- Keeps grease in, and water and grit out of, a ball joint in a wiper linkage.
- Datum: the lever's face, on the ball stud's axis.
- Stud: collar 16 mm across, up to z = 1.4 (on one of the four joints it is peened, and reaches only z = 1.0); 10 mm ball centred at z = 6.2.
- Socket: plastic flange 17.2 mm across, from z = 4.1 to 5.0.
- Link: its flat steel eye begins at z = 5.0 and is 21.6 mm wide.
- The link turns all the way round on one of the joints and tilts by up to 4°; the seal must stay shut.
- It must stay on the collar without a clip.
- Grease inside, rain and salt outside, -20 to 90 °C.
- Four in each unit: 400,000 a year.

Something has to stretch, slide and seal at once, so this is a moulded rubber ring. Chloroprene (CR) bears both grease and weather.

The lower bore is 15.1 mm and stretches nearly 6% on the 16 mm collar, which holds it there. The upper lip has a bore of 16.3 mm and hugs the socket's flange in the same way.

The lip also stands 0.35 mm higher than the eye's face and presses on it. At 4° of tilt one side of the eye lifts by more than that, and there the grip round the flange still closes the joint.

Between the two lips the inside opens to 20.7 mm for grease. The outside is 26 mm at most, with a groove at half height that thins the wall to about 1.4 mm, so the top can lean with the link while the foot stays put.

The model, in CadQuery:

```python
"""Boot. Stretched on the stud's collar. Its lip presses on the link's eye and hugs the socket's flange, which keeps it shut as the link tilts; it slides on both."""

import cadquery as cq

STRETCH = 0.055
BALL_Z = 6.2
COLLAR_D = 16
COLLAR_T = 1.4
EYE_Z = 1
SOCKET_FLANGE = (17.2, 0.9)
BOOT_D = 25.5
BOOT_PRESS = 0.35
LINK_D = 11
FLAT_T = 0.4 * LINK_D


def turned(*outline):
    """A half section of (r, z) or (r, z, corner radius), revolved about z."""
    points = [p[:2] for p in outline]
    section = cq.Sketch().polygon(points + points[:1])
    for r, z, radius in [p for p in outline if len(p) == 3]:
        section = section.reset().vertices(cq.selectors.NearestToPointSelector((r, z, 0))).fillet(radius)
    return cq.Workplane("XZ").placeSketch(section.reset()).revolve(360, (0, 0, 0), (0, 1, 0))


r, top, lip_t = BOOT_D / 2, BALL_Z + EYE_Z - FLAT_T / 2 + BOOT_PRESS, 2
bore, lip = (d * (1 - STRETCH) / 2 for d in (COLLAR_D, SOCKET_FLANGE[0]))

result = turned((bore, 0), (r - 0.4, 0, 0.8), (r + 0.3, 1.3, 0.6), (r - 1.3, 2.4, 0.4), (r + 0.3, 3.5, 0.5), (r - 0.4, 4.5, 0.6), (lip + 1.6, top), (lip, top),
              (lip, top - lip_t), (r - 2.4, top - lip_t, 0.6), (r - 2.4, COLLAR_T, 0.6), (bore, COLLAR_T))
```
